Our vacuum concentrator's chamber reaches 80 °C, while the sheet deck it hangs from must stay below 65 °C. Design the ring that parts them. Everything is centred on the chamber's axis.

Deck and chamber both have a 390 mm mouth. The deck above is flat 2 mm sheet with sixteen welded M4 studs on a 430 mm circle. They are 20 mm long, with 5.5 mm collars at the root. The chamber's rim below is 448 mm across and 8 mm thick, and hangs on these studs by nuts 4 mm high. The rim has its own grooved O-ring. A second O-ring, 400 mm inside with 3 mm cord, must seal against the deck.

Under vacuum the lid presses down through the ring with π × 0.2² × 101,300 = 12.7 kN. Expect 20 K between the faces, and let as little heat through as you can. Water and ethanol vapour touch the bore. 300 a year.

The ring must carry a large force but little heat. Glass-epoxy G10 does both: it is stiff and strong, yet conducts only about 0.3 W/m K. I mill it from plate, with 3 mm radii in the inside corners.

It is 6 mm thick. With the 8 mm rim and the 4 mm nut, that leaves 2 mm of stud showing.

The ring itself is only 12 mm wide, and sixteen lugs reach out to the studs. It passes about 0.3 × 0.017 × 20 / 0.006 = 17 W. A plain ring out to the lug tips would have twice the area and pass about 33 W. The pressure stays low on the grooved face: 12,700 N / 12,000 mm² = 1.1 MPa.

The thin deck cannot hold a groove, so the upper O-ring's groove is in this part. At 2.3 mm deep it squeezes the cord by 23%. The underside is flat for the chamber's own O-ring. Holes of 6.5 mm clear the stud collars.

CAD program (FreeCAD, mm):

```python
"""Thermal break."""

from math import cos, hypot, radians, sin, sqrt

import FreeCAD as App
import Part
from FreeCAD import Vector

MOUTH_R = 195
BREAK_T = 6
BREAK_R = 207
STUD_R = 215
RIM_RING = 400
GROOVE = (4, 2.3)
STUD_HOLE = 6.5
TAB_R = 6
FILLET_R = 3


def polar(r, angle):
    return r * cos(radians(angle)), r * sin(radians(angle))


def ring_of(r, count, start=0):
    return [polar(r, start + 360 * i / count) for i in range(count)]


RIM_STUDS = ring_of(STUD_R, 16, 11.25)


def sleeve(outer, bore, length):
    return Part.makeCylinder(outer / 2, length).cut(Part.makeCylinder(bore / 2, length))


def ring_groove(bore, z):
    return sleeve(bore + 2 * GROOVE[0], bore, GROOVE[1]).translated(Vector(0, 0, z))


def outline():
    """The rim with a rounded tab at each stud, filleted into the rim."""
    step = 360 / len(RIM_STUDS)

    # One tab on +x: the fillet's centre, its ends and its middle
    cy = TAB_R + FILLET_R
    cx = sqrt((BREAK_R + FILLET_R) ** 2 - cy ** 2)
    k = BREAK_R / (BREAK_R + FILLET_R)
    rim_x, rim_y = cx * k, cy * k
    dx, dy = -cx / (BREAK_R + FILLET_R), -cy / (BREAK_R + FILLET_R) - 1
    mid_x = cx + FILLET_R * dx / hypot(dx, dy)
    mid_y = cy + FILLET_R * dy / hypot(dx, dy)

    edges = []
    for i in range(len(RIM_STUDS)):
        turn = App.Rotation(Vector(0, 0, 1), (i + 0.5) * step)
        next_turn = App.Rotation(Vector(0, 0, 1), (i + 1.5) * step)

        def at(x, y):
            return turn.multVec(Vector(x, y, 0))

        next_tab = next_turn.multVec(Vector(rim_x, -rim_y, 0))
        edges += [
            Part.Arc(at(rim_x, -rim_y), at(mid_x, -mid_y), at(cx, -TAB_R)).toShape(),
            Part.LineSegment(at(cx, -TAB_R), at(STUD_R, -TAB_R)).toShape(),
            Part.Arc(at(STUD_R, -TAB_R), at(STUD_R + TAB_R, 0), at(STUD_R, TAB_R)).toShape(),
            Part.LineSegment(at(STUD_R, TAB_R), at(cx, TAB_R)).toShape(),
            Part.Arc(at(cx, TAB_R), at(mid_x, mid_y), at(rim_x, rim_y)).toShape(),
            Part.Arc(at(rim_x, rim_y), at(*polar(BREAK_R, step / 2)), next_tab).toShape(),
        ]
    return Part.Wire(edges)


part = Part.Face(outline()).extrude(Vector(0, 0, BREAK_T))
holes = [Part.makeCylinder(STUD_HOLE / 2, BREAK_T, Vector(x, y, 0)) for x, y in RIM_STUDS]
part = part.cut([Part.makeCylinder(MOUTH_R, BREAK_T)] + holes)
part = part.cut(ring_groove(RIM_RING, BREAK_T - GROOVE[1]))

result = part
Part.show(result)
```
